- Covers the battery box at the front of a robot's base, and the access hole to a stop's pivot; taken off for service.
- Datum: the robot's turning axis at floor level; x forward, y across, z up.
- The box's top is at z 163. Its drafted sides are at y ±97 there and ±101 at the foot. Its front wall is at x 437 near the foot and 434 at the top.
- M6 threads in the top at x 284 and 414, y ±89.
- The battery opening runs from x 295 to 420, y ±83.
- Each side wall has a notch from x 296 to 404, open at the top and reaching down to z 112. Two drains in the box's floor let water out.
- The pivot's access hole in the front wall is 20 mm across, at y 0, z 60.
- A stop bar rises through the top at x 259 to 285 and tips; at lid height it sweeps y ±69.
- Turning parts pass overhead from z 174, within 292 mm of the axis.
- Splashes and knocks; no seal asked.
- Quantity: 400 yearly.

Two faces need covering, the top and the front, so one sheet with one bend does it. The notches in the box's sides stay open: a splash from there gets in, and runs out through the drains. It can wet the battery on its way, so the battery's own case must be splash-proof. The sheet is 3 mm S235, laser-cut, bent with a 3 mm inner radius, tumbled and painted.

The guard is 200 mm wide, like the box at the guard's lower edge. Its front leg hangs down to z 44, 6 mm below the pivot's access hole. The leg's inner face is at x 440, which clears the drafted wall by 3 mm at the foot.

A notch in the rear edge lets the stop bar tip. It is 150 mm wide, which leaves 6 mm on each side of the swept width, and ends 4 mm ahead of the bar. Four 6.6 mm holes take M6 screws from above. Their heads reach z 172, still below the turning parts.

The part in OpenSCAD (millimetres):

```openscad
// Front guard.

$fn = 96;
eps = 0.01;

CLEAR_6 = 6.6;  // clearance hole for M6

BASE_TOP = 163;
GUARD_SCREWS = [for (x = [284, 414], y = [-89, 89]) [x, y]];
STOP_R = 272;
STOP_THICK = 25;
SHEET = 3;
SHEET_RADIUS = 3;
GUARD_FROM = 262;
GUARD_FRONT = 443;
GUARD_LOW = 44;
GUARD_HALF = 100;
GUARD_NOTCH = [STOP_R - STOP_THICK, STOP_R + STOP_THICK / 2 + 4, -75, 75, 4];  // for the stop bar

module box(x0, x1, y0, y1, r) {
    offset(r) offset(delta = -r)
        translate([x0, y0]) square([x1 - x0, y1 - y0]);
}

// A rectangle from (u_end, v_end) to (u, v), rounded at its upper right corner.
module one_round(u, v, u_end, v_end, r) {
    hull() {
        polygon([[u_end, v_end], [u, v_end], [u_end, v]]);
        translate([u - r, v - r]) circle(r);
    }
}

// A bent sheet, seen along its bend: the outer corner at (u, v), and the legs' ends.
module angle_section(u, v, u_end, v_end) {
    difference() {
        one_round(u, v, u_end, v_end, SHEET_RADIUS + SHEET);
        one_round(u - SHEET, v - SHEET, u_end - eps, v_end - eps, SHEET_RADIUS);
    }
}

module guard() {
    difference() {
        rotate([90, 0, 0])
            linear_extrude(2 * GUARD_HALF, center = true)
                angle_section(GUARD_FRONT, BASE_TOP + SHEET, GUARD_FROM, GUARD_LOW);

        translate([0, 0, BASE_TOP - eps])
            linear_extrude(SHEET + 2 * eps)
                box(GUARD_NOTCH[0], GUARD_NOTCH[1], GUARD_NOTCH[2], GUARD_NOTCH[3], GUARD_NOTCH[4]);

        for (p = GUARD_SCREWS)
            translate([p[0], p[1], BASE_TOP - eps])
                cylinder(d = CLEAR_6, h = SHEET + 2 * eps);
    }
}

guard();
```
